A home knee exerciser stands on a folded sheet base. Its actuator pushes two brackets on one rail apart, and this member under the rail has to hold them together.

- It lies against the rail's flat underside, 58 mm wide and centred on the bolt line. The ground is 28 mm below; stay 5 mm clear of it.
- Four M8 bolts come down on one line, at 0, 80, 516.5 and 565.5 mm from the first. They screw into round steel bosses, 14 mm across, which this member holds.
- A round foot under the same rail ends 17.5 mm before the first bolt.
- A strap's anchor, a spool 12 mm across and 62 mm long, lies lengthwise against the rail's underside, centred 132 mm from the first bolt. It must stay there.
- Load: 2,500 N spreading the brackets, along a line 60 mm above the rail's underside.
- It is unbolted and moved to the other rail now and then.
- At most 1.5 kg; 2,000 a year.

The load lies well above the member, so this is mainly bending: with a 20 mm deep section the arm is 70 mm, and 2,500 N gives 175 N m. A solid 50 x 20 mm bar would weigh 4.8 kg. A 50 x 20 x 1.5 mm box tube in S355 weighs about 1 kg and stays 8 mm off the ground.

It starts 15 mm before the first bolt, clear of the foot, and is sawn to 610 mm, which leaves tube beyond both end bolts. Four 14 mm holes go through both walls, so that each boss can be welded at top and bottom. A 64 x 22 mm window with 6 mm corners is milled in the upper wall only. The spool drops into it and can't wander, while the lower wall stays whole. This is the weakest section, with a modulus of about 860 mm³: 203 MPa in bending plus 15 in tension, against a yield of 355. Powder coating follows welding.

The part in build123d (millimetres):

```python
"""Rail beam. Its z runs along the rail from the tube's end, 15 before the first bolt, and its y up from mid-depth.

BEAM_FROM, BEAM_TO and the X places count from the base's end, 45 before the first bolt.
"""

from build123d import *

BEAM_FROM, BEAM_TO, BEAM_WIDTH, BEAM_HEIGHT, BEAM_WALL, BEAM_R = 30, 640, 50, 20, 1.5, 3
BEAM_WINDOW = (64, 22, 6)  # keeps the strap's anchor in place
BEAM_BOSS_D = 14
PIVOT_X = 85
PIVOT_BOLTS = (-40, 40)
REAR_X = 578
REAR_BOLTS = (-16.5, 32.5)
CUFF_X = 177
RAIL_HOLES_X = [PIVOT_X + x for x in PIVOT_BOLTS] + [REAR_X + x for x in REAR_BOLTS]

with BuildPart() as beam:
    with BuildSketch():
        RectangleRounded(BEAM_WIDTH, BEAM_HEIGHT, BEAM_R)
        RectangleRounded(BEAM_WIDTH - 2 * BEAM_WALL, BEAM_HEIGHT - 2 * BEAM_WALL, BEAM_R - BEAM_WALL, mode=Mode.SUBTRACT)
    extrude(amount=BEAM_TO - BEAM_FROM)
    with Locations(*[(0, 0, x - BEAM_FROM) for x in RAIL_HOLES_X]):
        Cylinder(BEAM_BOSS_D / 2, BEAM_HEIGHT, rotation=(90, 0, 0), mode=Mode.SUBTRACT)
    with BuildSketch(Plane.ZX):
        with Locations((CUFF_X - BEAM_FROM, 0)):
            RectangleRounded(*BEAM_WINDOW)
    extrude(amount=BEAM_HEIGHT, mode=Mode.SUBTRACT)

result = beam.part
```
